Design the rigid grip for kitchen scissors. One part serves both halves, turned over about the x axis, so we need 400,000 a year. Datum: pivot axis, x toward the blade tip, blades sliding in z = 0.

The steel tang fills z = 0 to 2.5. It runs back between y = -4.5 and about -8 to x = -87, has a spur to (-56, -29), and two slots 3.3 mm wide. Its toothed arc, root radius 17.1 mm about (-42.5, 9.5), must stay bare to grip bottle caps.

The two grips must stop the closing stroke on y = 0, near x = -86. Fingers need an oval of 50 x 25 mm clear inside a soft lining, 1.5 mm thick, that must stay put. The hand squeezes with up to 300 N. Hot water at 70 °C and food acids reach every surface.

Moulding the grip round the tang needs no fasteners, and the plastic locks through the slots. Polypropylene with 30% glass bears the hot water and is more than twice as strong as the plain grade.

- **Symmetry:** the outside mirrors about z = 0, so one mould serves both halves. Draft on the main outline is 4° from that plane.
- **Section:** about 10 mm thick at the inner side and 9.5 mm where the fingers press, falling to about 6.2 mm at the outer.
- **Inner bar:** it covers the tang by at least 1.1 mm.
- **Stop:** a nub rises 3.2 mm from the bar to a flat on y = 0, over the end of the steel.
- **Hollow:** 17.5 mm radius, so the teeth stand clear.
- **Loop wall:** crowned, so the lining wraps over it and is keyed.

The outer bar, without steel, is the weak spot, so it is about 5 mm deep: I estimate that a bar 4 mm deep would bear only 260 N from a palm during a cut, short of the 300 N. Strength in bending goes with the square of the depth, so a bar 5 mm deep bears about 260 x (5/4)² = 406 N. The extra 1 mm is on the bar's outer face, which leaves the finger opening and the length of the scissors as they are.

The part in CadQuery (millimetres):

```python
"""Handle."""

from math import atan2, copysign, cos, degrees, hypot, radians, sin, tan
import cadquery as cq

BLADE_T, BLADE_HALF = 2.5, 12.7
BACK = [(-8, BLADE_HALF, 14), (-21, -3.5, 1.5)]  # x, y, corner radius
TANG = [(-55.5, -4.5, 3), (-87, -4.5, 1.4), (-87, -7.6, 1.4), (-52, -8.5, 8), (-51.5, -19, 8), (-56, -29, 1.4), (-39, -16, 25), (-26, -13.2, 40)]  # runs on under the fingers to the nub, with 1.1 of cover
KEY_SLOTS, KEY_SLOT_W = [((-22, -8.3), (-30, -8.6)), ((-43, -13), (-46.5, -15.8))], 3.3  # the plastic locks through them
JAW_AT, JAW_R, ROOT_R = (-42.5, 9.5), 17.5, 17.1
TEETH, TOOTH_STEP = 11, 7
HANDLE_HALF, WEDGE, DRAFT, FRONT_LEAN, EDGE_R = 5.2, 2.5, 4, 12, 1.2
BAR_Y = -3.2
INNER = [(-21, -2), (-30, -2), (-52, BAR_Y), (-88, BAR_Y)]
LOOP = [(90, 13), (14.5, 94), (34.5, 120.5), (63.2, -49)]  # radius and turn of each arc, on round the loop to the front; the third leaves the outer bar 5 deep, to bear the palm
NUB_AT, NUB_R, NUB_HALF, NUB_DRAFT, NUB_EDGE_R, NUB_BLEND = (-86, -3.5), 3.8, 2.8, 1, 0.8, 1
GATE_X = -13.8  # a small flat on the front corner, where the gate is clipped off
ANCHOR = (-50, -10)  # the handle's own origin, in the middle of the tang, toward which the plastic shrinks
EYE_Y, LINER_T = -10.5, 1.5
EYE = [(-69, -10.9), (-82, EYE_Y), (-95, EYE_Y), (-109, -13), (-112.5, -22.5), (-105.5, -33.5), (-94, -40.5), (-80, -41), (-67, -33), (-58.5, -24), (-57, -16), (-60.5, -12.5)]
SEAT = [(0, LINER_T), (2.8, 1.6), (HANDLE_HALF, 3.3)]  # height, and how far the liner's seat stands back from the eye: a crown that keys it and covers the tang


def polar(centre, radius, angle):
    return centre[0] + radius * cos(radians(angle)), centre[1] + radius * sin(radians(angle))


def beyond(plane):
    """All that lies on the plane's normal side."""
    return cq.Workplane(plane).box(300, 300, 50, centered=(True, True, False))


def tang_body():
    """The blade as far as the handle holds it, with a plain jaw."""
    jaw = [polar(JAW_AT, ROOT_R, -90 + side * TEETH * TOOTH_STEP / 2) for side in (1, -1)]
    corners = [(0, -BLADE_HALF), (0, BLADE_HALF), *[c[:2] for c in BACK], *jaw, *[c[:2] for c in TANG]]
    outline = cq.Sketch().face(cq.Wire.makePolygon([cq.Vector(x, y) for x, y in corners], close=True))
    for x, y, radius in BACK + TANG:
        outline = outline.reset().vertices(cq.selectors.NearestToPointSelector((x, y, 0))).fillet(radius)
    tang = cq.Workplane("XY").placeSketch(outline.reset()).extrude(BLADE_T)
    for (x1, y1), (x2, y2) in KEY_SLOTS:
        slot = (
            cq.Workplane("XY")
            .center((x1 + x2) / 2, (y1 + y2) / 2)
            .slot2D(hypot(x2 - x1, y2 - y1) + KEY_SLOT_W, KEY_SLOT_W, degrees(atan2(y2 - y1, x2 - x1)))
            .extrude(BLADE_T)
        )
        tang = tang.cut(slot)
    return tang


def grip_body():
    """Handle and liner as one, before the eye is opened."""
    nub = (
        cq.Workplane("XY")
        .center(*NUB_AT)
        .circle(NUB_R)
        .extrude(NUB_HALF, taper=NUB_DRAFT)
        .faces(">Z")
        .edges()
        .fillet(NUB_EDGE_R)
    )

    outline = cq.Workplane("XY").moveTo(*INNER[0])
    for point in INNER[1:]:
        outline = outline.lineTo(*point)
    at, heading = INNER[-1], 180
    for radius, turn in LOOP:
        side = copysign(90, turn)
        centre = polar(at, radius, heading + side)
        middle = polar(centre, radius, heading - side + turn / 2)
        at = polar(centre, radius, heading - side + turn)
        outline = outline.threePointArc(middle, at)
        heading += turn
    profile = cq.Sketch().face(outline.close().val()).push([JAW_AT]).circle(JAW_R, mode="s").reset()

    dx, dy = INNER[0][0] - at[0], INNER[0][1] - at[1]
    top = cq.Plane(origin=(0, 0, HANDLE_HALF), xDir=(1, 0, 0), normal=(0, -tan(radians(WEDGE)), 1))
    front = cq.Plane(
        origin=(at[0], at[1], 0),
        xDir=(dx, dy, 0),
        normal=(dy, -dx, hypot(dx, dy) * tan(radians(FRONT_LEAN))),
    )
    grip = (
        cq.Workplane("XY")
        .placeSketch(profile)
        .extrude(HANDLE_HALF + 1, taper=DRAFT)
        .cut(beyond(top))
        .cut(beyond(front))
    )

    shank_corners = grip.edges(
        cq.selectors.BoxSelector((JAW_AT[0] - JAW_R, -100, 1), (0, 100, HANDLE_HALF - 2))
    ).vals()
    grip = grip.newObject(grip.faces(">Z").edges().vals() + shank_corners).fillet(EDGE_R)

    # where the nub meets the side of the grip
    nub_root = cq.selectors.BoxSelector(
        (NUB_AT[0] - NUB_R - 1, BAR_Y - 0.4, 0.1),
        (NUB_AT[0] + NUB_R + 1, BAR_Y + 0.1, NUB_HALF + 0.1),
    )
    return (
        grip.union(nub)
        .edges(nub_root)
        .fillet(NUB_BLEND)
        .cut(beyond(cq.Plane.named("ZX")))  # the flat on which the two nubs meet
        .cut(beyond(cq.Plane.named("YZ", (GATE_X, 0, 0))))
        .mirror("XY", union=True)
    )


def seat_body():
    """The liner's seat round the finger opening."""
    eye, spots = cq.Edge.makeSpline([cq.Vector(x, y) for x, y in EYE], periodic=True), [k / 24 for k in range(24)]
    sections = []
    for z, back in sorted({(side * z, back) for z, back in SEAT for side in (-1, 1)}):
        points = []
        for spot in spots:
            p, t = eye.positionAt(spot), eye.tangentAt(spot)
            points.append(cq.Vector(p.x + t.y * back, p.y - t.x * back, z))
        sections.append(cq.Wire.assembleEdges([cq.Edge.makeSpline(points, periodic=True)]))
    return cq.Workplane(obj=cq.Solid.makeLoft(sections, True))


handle = grip_body().cut(seat_body()).cut(tang_body())

result = handle.translate((-ANCHOR[0], -ANCHOR[1], 0))
```
